In a CO2 incubator with a built-in shaker, four uprights pass through holes in the chamber floor. A rubber bellows closes each hole, and this part joins the bellows to the floor.

- Floor: flat 304 stainless sheet, 1.21 mm thick, with a 56 mm hole.
- Upright: 20 mm across. It circles at 12.7 mm radius about the hole's centre and must never touch.
- Bellows: a rubber cuff of 76 mm bore, covering 8 to 20 mm above the floor and drawn tight by a 9 mm band.
- Room: the next hole is 126 mm away. Stay below 32 mm above the floor, where the bellows folds inward.
- The joint to the floor must hold humid air with CO2, and half a litre of spilt culture.
- Wiped with 70% ethanol; disinfected at 120 °C for 4 hours.
- 2,400 a year.

The bellows needs a round, smooth seat that stands clear of puddles. Half a litre over a floor of about 0.3 m² is about 2 mm deep, and the cuff starts at 8 mm.

I spin the collar from 304 sheet as a hat with a hole in its crown. It is 1.21 mm thick like the floor, so both sheets melt evenly when they are welded.

The wall is 76 mm outside and 28 mm high. It is straight from about 4 to 24 mm, so the whole cuff bears on it. The crown turns inward and leaves a 56 mm opening. That ring keeps the thin wall round under the band, and the upright, which sweeps 45.4 mm, still passes with 5.3 mm to spare.

At the bottom a flat flange reaches out to 112 mm. Its weld lies 18 mm from the wall, where torch and polishing wheel can reach, and 14 mm remains to the next collar. Both bends have a 2.5 mm inside radius, so a cloth can follow the lower one.

The model, in OpenSCAD:

```openscad
// Bellows collar.

$fn = 180;

T18 = 1.21;
CUFF_D = 76;
COLLAR_D = 112;
COLLAR_H = 27;
COLLAR_R = 2.5;
FLOOR_HOLE = 56;

ARC_STEPS = 16;

// Points of an arc about c, from angle a to angle b.
function arc(c, radius, a, b) = [
    for (i = [0 : ARC_STEPS])
        let (angle = a + (b - a) * i / ARC_STEPS)
            c + radius * [cos(angle), sin(angle)]
];

r = CUFF_D / 2 - T18;

// Centres of the two bends; COLLAR_R is their inside radius.
top_bend = [r - COLLAR_R, COLLAR_H - COLLAR_R];
bottom_bend = [r + T18 + COLLAR_R, T18 + COLLAR_R];

// The section of the bent sheet.
module section() {
    polygon(concat(
        [[FLOOR_HOLE / 2, COLLAR_H]],
        arc(top_bend, COLLAR_R, 90, 0),
        arc(bottom_bend, COLLAR_R + T18, 180, 270),
        [[COLLAR_D / 2, 0], [COLLAR_D / 2, T18]],
        arc(bottom_bend, COLLAR_R, 270, 180),
        arc(top_bend, COLLAR_R + T18, 0, 90),
        [[FLOOR_HOLE / 2, COLLAR_H + T18]]
    ));
}

module collar() {
    rotate_extrude()
        section();
}

collar();
```
